The drive of an orbital shaker is built on the bench on an aluminium chassis, then raised into the housing as one unit and hung under its deck. Four equal pillars, at x ±62 and y ±108 mm from the drive axis, join the two.
- Above: steel deck, 1.5 mm thick, underside 93 mm over the bench, with 5.5 mm holes.
- Below: chassis, 10 mm thick, top face at 53 mm, with 5.5 mm holes whose centres are 8 mm from the plate's nearest edge.
- Load on each pillar, changing 20 times a second: 2.3 N sideways (9 N / 4) and 9 N along it (2 N m / 107 mm / 2, with the couple across a diagonal).
- The pillar must stay on the chassis while the drive is off the machine.
- Dry, at room temperature or a little above.
- 2,400 a year.

Each pillar is a 40 mm length of round bar, the distance from chassis to deck. Because it must stay on the chassis when the drive comes out, each end has its own M5 thread; one long bolt would release everything at once.

The threads are 12 mm deep. A 20 mm screw through the 10 mm chassis enters by 10 mm and doesn't reach the end. The two blind holes leave about 7.5 mm of solid bar between them.

A diameter of 10 mm leaves 2.5 mm of wall round the thread and sits inside the chassis edge. The load is slight: 2.3 N x 40 mm is 92 N mm, under 2 N/mm² even at the countersunk end. The 6.4 mm countersinks keep the first thread from rising above the face, so the pillar seats flat.

At 2,400 a year, free-cutting steel turned from bar is quick to make. Zinc keeps it from rusting.

The model, in build123d:

```python
"""Chassis pillar, drawn on its own axis; z = 0 is its lower end, on the chassis, 53 mm over the bench."""

from build123d import *

UP = (Align.CENTER, Align.CENTER, Align.MIN)
CUT = Mode.SUBTRACT
FLIP = Rot(180, 0, 0)
EDGE, TAP_RUNOUT = 0.5, 3  # the chamfer on turned ends, and the drilled depth behind a blind thread
PILLAR_D = 10
PILLAR_THREAD = 12
PILLAR_MOUTH = 6.4
CHASSIS_PILLAR_L = 40


def drilled(d, deep, on=Location()):
    """A blind hole up from z = 0, ending in the drill's point."""
    with Locations(on):
        Cylinder(d / 2, deep, align=UP, mode=CUT)
    with Locations(on * Pos(0, 0, deep)):
        Cone(d / 2, 0, 0.3 * d, align=UP, mode=CUT)


def tapped(d, deep, on=Location()):
    """A blind thread up from z = 0, and the tap drill's hole behind it."""
    with Locations(on):
        Cylinder(d / 2, deep, align=UP, mode=CUT)
    drilled({3: 2.5, 4: 3.3, 5: 4.2}[d], deep + TAP_RUNOUT, on)


length = CHASSIS_PILLAR_L

with BuildPart() as bar:
    Cylinder(PILLAR_D / 2, length, align=UP)
    chamfer(bar.edges().filter_by(GeomType.CIRCLE), EDGE)
    for end in (Location(), Pos(0, 0, length) * FLIP):
        tapped(5, PILLAR_THREAD, end)
        with Locations(end):
            Cone(PILLAR_MOUTH / 2, 0, PILLAR_MOUTH / 2, align=UP, mode=CUT)

result = bar.part
```
